- Output hub of an underwater arm's wrist, and carrier of its two fingers.
- Datum: the reducer's output face, z toward the fingers. The output has a Ø32 recess 3 deep and twelve M3 threads, 4.5 deep, on Ø40. Torque: 24 N m, peak 54.
- A shaft seal runs on Ø50 from z = 1.5 to 8.5; its fixed ring, Ø92, ends at z = 9.
- The reducer's input shaft, Ø24, turns inside the output and stands out to z = 1. It must run free.
- A Ø12 tube comes through the reducer and is held here, ending at z = 7.
- A Ø8 push rod slides through the axis. The oil behind it must stay in.
- The fingers are 24 thick and turn on Ø10 × 60 pins at x = ±33, z = 48, each loaded with 1.4 kN. Between them a 24 mm wide slider comes down to z = 21.7.
- 12 a year.

Seal land, centring pilot and rod bore must share one axis, so this is a turned part, in anodised 6061. The Ø50 land runs to z = 10, 1 mm past the fixed ring; from there it is Ø92.

Milling opens a slot 24.2 mm wide down to z = 21, which guides both fingers and slider. Two cheeks remain, 17.9 mm thick and 60 mm over all, as long as the pins. The pin holes are reamed in line. Near the outer faces they break through the round flank, so I count 13.8 mm of each cheek: 1.4 kN gives 5 MPa. A set screw from the top holds each pin.

Twelve M3 screws carry the torque, 54 / (12 × 0.02) = 225 N each at the peak. Their heads sit in counterbores reached from the front, each on a captive seal, because the holes lead from the oil to the sea.

The rod passes an O-ring in a Ø11 groove, which the tube's end helps to close.

The model, in CadQuery:

```python
"""Palm. The wrist's output hub, with two cheeks for the fingers; the push rod passes an O-ring in front of the wire tube.

z = 0 is the seat of the reducer's flange, 20 below the output face from which the brief measures."""

import math
import cadquery as cq

PALM_FLOOR = 41
PALM_TOP = 82
PALM_W = 60
FINGER_T = 24
FINGER_PIVOT = (33, 68)
FINGER_PIN_D = 10
SET_SCREW_Y = 18
SMALL = dict(out_z=20, shaft=24, out_pcd=40, out_m=3, hub_screw=16, seal=(50, 62, 7), shell=92, pilot=32, tube_seat=7)
PILOT_DEPTH = 3
WIRE_TUBE = (12, 9)
CLOSE = {3: 3.2, 4: 4.3, 5: 5.3}  # under a sealing screw
HEAD_ROOM = {3: 6, 4: 8, 5: 10, 6: 11, 8: 15}
SLIP = 0.05
BOND = 0.05


def section(*corners):
    """The half section of a round piece, through (diameter, z) or (diameter, z, chamfer)."""
    points, spots = [], [cq.Vector(c[0] / 2, c[1]) for c in corners]
    for k, corner in enumerate(corners):
        neighbours = (spots[k - 1], spots[(k + 1) % len(spots)])
        points += [spots[k] + (n - spots[k]).normalized() * corner[2] for n in neighbours] if len(corner) == 3 else [spots[k]]
    return cq.Workplane("XZ").polyline([(p.x, p.y) for p in points]).close()


def hub_grip(joint):
    """The hub's screws end half a millimetre or more off the floors of their holes."""
    return math.ceil(joint["hub_screw"] - 1.5 * joint["out_m"] + 0.5)


def ring_top(joint):
    return joint["out_z"] + joint["seal"][2] + 2


def hub_root(joint):
    """Corners of an output hub, from the end of the wire tube's seat over the pilot out to the seal's land."""
    seat, bore, pilot = WIRE_TUBE[0] + BOND, joint["shaft"] + 0.9, joint["pilot"] - SLIP
    face, tip = joint["out_z"], joint["out_z"] - PILOT_DEPTH + 0.5
    return [(seat, tube_end(joint)), (seat, face + 1.5, 0.4), (bore, face + 1.5), (bore, tip, 0.3), (pilot, tip, 0.5), (pilot, face), (joint["seal"][0], face, 1)]


def tube_end(joint):
    return joint["out_z"] + joint["tube_seat"]


ROD_SEAL_Z = tube_end(SMALL)

under = ring_top(SMALL) + 1
shell, m = SMALL["shell"], SMALL["out_m"]
palm = section(
    *hub_root(SMALL),
    (SMALL["seal"][0], under),
    (shell, under, 1),
    (shell, PALM_TOP, 6),
    (8.2, PALM_TOP),
    (8.2, ROD_SEAL_Z + 2.8),
    (11, ROD_SEAL_Z + 2.8),
    (11, ROD_SEAL_Z),
).revolve(360, (0, 0, 0), (0, 1, 0))

floor = cq.Workplane("XY", origin=(0, 0, PALM_FLOOR))
palm = palm.cut(floor.rect(2 * shell, FINGER_T + 0.2).extrude(PALM_TOP))
for side in (-1, 1):
    palm = palm.cut(floor.center(0, side * (PALM_W / 2 + 15)).rect(2 * shell, 30).extrude(PALM_TOP))

top = cq.Workplane("XY", origin=(0, 0, PALM_TOP))
hub_depth = PALM_TOP - SMALL["out_z"]
palm = (
    palm.copyWorkplane(top)
    .polarArray(SMALL["out_pcd"] / 2, 0, 360, 12)
    .cboreHole(CLOSE[m], HEAD_ROOM[m], hub_depth - hub_grip(SMALL), hub_depth)
)
palm = (
    palm.copyWorkplane(cq.Workplane("XZ", origin=(0, -PALM_W / 2, 0)))
    .pushPoints([(side * FINGER_PIVOT[0], FINGER_PIVOT[1]) for side in (-1, 1)])
    .hole(FINGER_PIN_D, PALM_W)
)
palm = (
    palm.copyWorkplane(top)
    .pushPoints([(side * FINGER_PIVOT[0], SET_SCREW_Y) for side in (-1, 1)])
    .hole(4, PALM_TOP - FINGER_PIVOT[1])
)

result = palm
```
